Design the small wheel that carries the nose of a robot vacuum cleaner. It trails in a fork that swivels freely.

- Axle: a fixed 3 mm steel pin, 12 mm above the floor.
- The fork's cheeks are 14.8 mm apart at the axle. Its plate is 26.7 mm above the floor.
- Load: 4 N in running, 17 N when the nose drops off a door strip.
- Speed: 0.29 m/s on hard floors, with frequent swivelling on the spot.
- Dust and hair are everywhere, and no one will oil it.
- It must not mark the floor.
- Yearly need: 200,000.

With no oil and a steel axle, acetal is the natural choice: it slides on the pin without a separate bush. It is injection moulded.

The axle height fixes the diameter at 24 mm. The width of 14 leaves 0.4 mm to each cheek. The tread is crowned, 1.2 mm lower in radius at its edges, so that it touches a flat floor near its middle and scrubs less as the fork swivels.

A solid roller would sink and cool slowly, so rim and hub are joined by a central web 2 mm thick, with 1 mm radii at its feet. The hub keeps the full 14 mm length on a 3.2 mm bore. At 17 N the bearing pressure is 17 / (3 × 14) = 0.4 MPa, which is low for dry acetal. The mould parts at the crown.

The part in CadQuery (millimetres):

```python
"""Caster roller. The axle runs along z here, and the origin is the roller's centre, which lies 12 mm above the floor in use."""

import cadquery as cq

ROOT_R = 1
CASTER_D = 24
CASTER_W = 14

r, half = CASTER_D / 2, CASTER_W / 2
roller = (
    cq.Workplane("XZ")
    .moveTo(r - 1.2, -half)
    .threePointArc((r, 0), (r - 1.2, half))
    .lineTo(r - 2.6, half)
    .lineTo(r - 2.8, 1)
    .lineTo(3.6, 1)
    .lineTo(3.4, half)
    .lineTo(1.6, half)
    .lineTo(1.6, -half)
    .lineTo(3.4, -half)
    .lineTo(3.6, -1)
    .lineTo(r - 2.8, -1)
    .lineTo(r - 2.6, -half)
    .close()
    .revolve(360, (0, 0, 0), (0, 1, 0))
    .edges("%CIRCLE")
    .filter(lambda edge: abs(abs(edge.Center().z) - 1) < 0.01)
    .fillet(ROOT_R)
)

result = roller
```
